Two shafts meet end to end inside a robot's wrist, and I need the piece that joins them. One belongs to the wrist and keeps the piece for good. The other must pull out of it by hand when the wrist is taken off, and find its way back in blind.

Datum is the end of the wrist's shaft. That shaft is 17.012 mm in diameter, and a bearing stands on it 30 mm from its end. The other shaft is 16.94 mm and stops 2 mm short of the first. Each has a key 5 mm wide and 25 long, standing 2 mm proud, and the two keys are in line. Around them turns a hollow shaft of 30 mm bore, at another speed. On the far side, a tube of 28 mm bore begins 33 mm from datum.

Torque is 40 N m at peak, reversing, at up to 2,210 rpm. Lightly greased. 4,000 a year.

A plain keyed sleeve does both jobs with one bore. Ground to 16.99 mm, it presses onto the wrist's shaft by 0.02 mm and slides on the other with 0.05 mm of play. One keyway, 5 mm wide and 2.3 deep, is broached right through, so both keys line up by themselves.

The room sets the outside. At 28.5 mm it clears the turning bore by 0.75 mm all round and keeps 3.4 mm of metal outside the keyway. At 60 mm long it grips 29 mm of each shaft. That leaves 1 mm to the bearing and 2 mm to the tube.

At 40 N m a key pushes with 4.7 kN on roughly 40 mm², some 120 MPa. That reverses constantly, so the sleeve is 42CrMo4. It is turned from bar, with 1 mm chamfers at both mouths that lead the loose shaft in.

The model, in OpenSCAD:

```openscad
// J6 muff, along z. Its end at z = 0 faces the wrist's bearing, datum lies at z = 29, and the loose shaft enters at z = 60.

$fn = 96;

TIGHT = 0.02;  // on the diameter of a bearing's seat
J6_ROD = 17;
KEY = [5, 2.3];  // width, depth in hub: DIN 6885
MUFF_D = 28.5;
MUFF_LENGTH = 60;
CHAMFER = 1;
eps = 0.01;

// A turned sleeve along z from 0, with every sharp edge chamfered.
module sleeve(outside, inside, length, chamfer) {
    r = outside / 2;
    s = inside / 2;
    c = chamfer;
    rotate_extrude()
        polygon([
            [r - c, 0], [r, c], [r, length - c], [r - c, length],
            [s + c, length], [s, length - c], [s, c], [s + c, 0]
        ]);
}

module keyway(bore, low, high) {
    translate([0, -KEY[0] / 2, low - eps])
        cube([bore / 2 + KEY[1], KEY[0], high - low + 2 * eps]);
}

difference() {
    sleeve(MUFF_D, J6_ROD - TIGHT / 2, MUFF_LENGTH, CHAMFER);
    keyway(J6_ROD, 0, MUFF_LENGTH);
}
```
